We need the piece that ties a walking robot's two hip plates to its waist. 100 a year, indoors.

Datum: the waist axis, in the plane of the waist post's lower face; you are below it.
- Waist post: 76 across, spigot 50 × 2.5 long, six M6 screws on a 62 circle, 10 mm of thread engaged. Leg cables come down its 44 bore.
- Hip plates: upright, one 62 ahead of the axis, one 102 behind. Each has four M5 screws at 21 and 63 to either side and two 5 mm dowels at 49 to either side, all 13 below datum. The dowels stand 3.5 out of you.
- Inertial unit, 54 × 24 × 14, slung below: two M3 screws 44 apart, 72 behind the axis.
- Pelvis cover: rests on your top; four 2.9 mm screws come up from below, 52 to either side, 38 ahead and 74 behind.

Cables cross under you, from 29 below datum down. One hip can twist its plate with 151 N m about the fore-and-aft axis.

The plates are 164 mm apart, and the waist post and the cover sit on top, so I make a flat box, 146 wide and 25 deep, milled from 7075 plate. It is hollowed from below and keeps a 6 mm roof, which carries the inertial unit and lets the cover's screws through.

The end walls are 16 mm thick, because an M5 thread 11.5 deep needs nearly 15 with its drill point. Behind the waist's rib, the side walls carry the hip's twist to the rear wall. They are 141 mm apart, so 151 N m puts 1.07 kN on each; over the 74 mm from rib to rear wall that is at most 79 N m, or 152 MPa in a wall 5 × 25. 7075-T6 yields near 500 MPa, so 5 mm is enough.

The waist load comes in on a 76 mm boss of full depth, with a 50 pilot and M6 threads 14 deep. A 24 mm rib runs from it to both sides, and a 48 mm spine to the front wall.

If friction is ignored, the hip's 151 N m goes through two dowels 98 mm apart: 1.54 kN each, or 79 MPa in a 5 mm pin. The dowel holes are reamed 0.03 under size, so that the pins stay in the beam when a plate comes off.

The part in FreeCAD (millimetres):

```python
"""Pelvis beam. z counts from the ground, so that the brief's datum lies at z = 860; ahead is -y."""

import math
import FreeCAD as App
import Part
from FreeCAD import Vector

PRESS = 0.03
LEAD = 0.5  # lead-in chamfer
PITCH = {2: 0.4, 2.5: 0.45, 3: 0.5, 4: 0.7, 5: 0.8, 6: 1, 8: 1.25}
CLEAR = {2: 2.4, 2.5: 2.9, 3: 3.4, 4: 4.5, 5: 5.5, 6: 6.6}
LARGE_MOUNT, LARGE_DOWEL, LARGE_DOWEL_LENGTH = 47, 5, 10
DOWEL_PROUD = 3.5
BEAM_HALF, BEAM_Z = 73, (835, 860)
ROLL_FACE_Y = 65
PELVIS_FRONT_Y = (-70, -62)
PELVIS_REAR_Y = (ROLL_FACE_Y + LARGE_MOUNT - 10, ROLL_FACE_Y + LARGE_MOUNT)
BEAM_SCREW_X, BEAM_DOWEL_X, BEAM_SCREW_Z = (-63, -21, 21, 63), (-49, 49), 847
ARCH_SCREWS = ((-52, -38), (52, -38), (-52, 74), (52, 74))
IMU_Y, IMU_SCREW_X = 72, 22
WAIST_D, WAIST_BORE, WAIST_PILOT, WAIST_CIRCLE, WAIST_ANGLES = 76, 44, 50, 62, range(30, 360, 60)
Y, Z = Vector(0, 1, 0), Vector(0, 0, 1)


def span(pair):
    return abs(pair[1] - pair[0])


def circle_of(diameter, angles, z=0):
    r = diameter / 2
    return [(Vector(r * math.cos(math.radians(a)), r * math.sin(math.radians(a)), z), Z) for a in angles]


def block(u0, u1, v0, v1, z0, z1):
    return Part.makeBox(u1 - u0, v1 - v0, z1 - z0, Vector(u0, v0, z0))


def upright(shape):
    """The edges that run along z."""
    return [e for e in shape.Edges if e.BoundBox.ZLength > 1]


def sink(places, *steps):
    """Round holes of (diameter, depth) steps at each place (point, axis), against its axis."""
    tools = []
    for point, axis in places:
        pieces = []
        for (d0, h0), (d1, h1) in zip(steps, steps[1:]):
            if h1 <= h0:
                continue
            start = point - axis * h0
            if d0 == d1:
                pieces.append(Part.makeCylinder(d0 / 2, h1 - h0, start, -axis))
            else:
                pieces.append(Part.makeCone(d0 / 2, d1 / 2, h1 - h0, start, -axis))
        tools.append(pieces[0].multiFuse(pieces[1:]) if len(pieces) > 1 else pieces[0])
    return tools


def holes(places, d, depth):
    return sink(places, (d, 0), (d, depth))


def tapped(places, d, depth, through=False, runout=3):
    """Threads, drawn at their major diameter; a blind one runs on as its core hole."""
    core, floor = d - PITCH[d], depth + runout * PITCH[d]
    return sink(places, (d, 0), (d, depth), *([] if through else [(core, depth), (core, floor), (0, floor + 0.18 * core)]))


def reamed(places, d, depth):
    """Blind holes for pins; the drill runs on past the reamer."""
    core = round(d - 0.2, 1)
    return sink(places, (d, 0), (d, depth), (core, depth), (core, depth + 1), (0, depth + 1 + 0.18 * core))


def dowel_seats(places):
    """Blind holes that grip dowels of a drive's size; the dowels locate a plate that is screwed to this face."""
    return reamed(places, LARGE_DOWEL - PRESS, LARGE_DOWEL_LENGTH - DOWEL_PROUD)


def arch_screws(z):
    return [(Vector(x, y, z), -Z) for x, y in ARCH_SCREWS]


def beam_screws(y, way, xs=BEAM_SCREW_X):
    return [(Vector(x, y, BEAM_SCREW_Z), Y * way) for x in xs]


def beam_dowels(y, way):
    return beam_screws(y, way, BEAM_DOWEL_X)


def imu_screws(z):
    return [(Vector(s * IMU_SCREW_X, IMU_Y, z), -Z) for s in (1, -1)]


floor = BEAM_Z[1] - 6
beam = block(-BEAM_HALF, BEAM_HALF, PELVIS_FRONT_Y[1], PELVIS_REAR_Y[0], *BEAM_Z)

# Pockets from below, around the waist's boss and the ribs
room = block(-BEAM_HALF + 5, BEAM_HALF - 5, PELVIS_FRONT_Y[1] + 16, PELVIS_REAR_Y[0] - 16, BEAM_Z[0], floor)
room = room.makeFillet(8, upright(room))
room = room.cut([
    block(-BEAM_HALF, BEAM_HALF, -12, 12, BEAM_Z[0], floor),
    Part.makeCylinder(WAIST_D / 2, floor - BEAM_Z[0], Vector(0, 0, BEAM_Z[0])),
    block(-24, 24, -60, 0, BEAM_Z[0], floor),
])
pockets = []
for pocket in room.Solids:
    # Rounds the sharp corners of a pocket for the cutter
    sharp = [e for e in upright(pocket) if abs(e.CenterOfMass.x) < 50 or abs(e.CenterOfMass.y) < 13]
    pockets.append(pocket.makeFillet(6, sharp))
beam = beam.cut(pockets)

tools = sink([(Vector(0, 0, BEAM_Z[1]), Z)], (WAIST_PILOT + 1, 0), (WAIST_PILOT, LEAD), (WAIST_PILOT, 3), (WAIST_BORE, 3), (WAIST_BORE, span(BEAM_Z)))
tools += tapped(circle_of(WAIST_CIRCLE, WAIST_ANGLES, BEAM_Z[1]), 6, 14)
tools += tapped(beam_screws(PELVIS_FRONT_Y[1], -1) + beam_screws(PELVIS_REAR_Y[0], 1), 5, 11.5)
tools += dowel_seats(beam_dowels(PELVIS_FRONT_Y[1], -1) + beam_dowels(PELVIS_REAR_Y[0], 1))
tools += holes(arch_screws(floor), CLEAR[3], 6)
tools += tapped(imu_screws(floor), 3, 6, through=True)

result = beam.cut(tools)
Part.show(result)
```
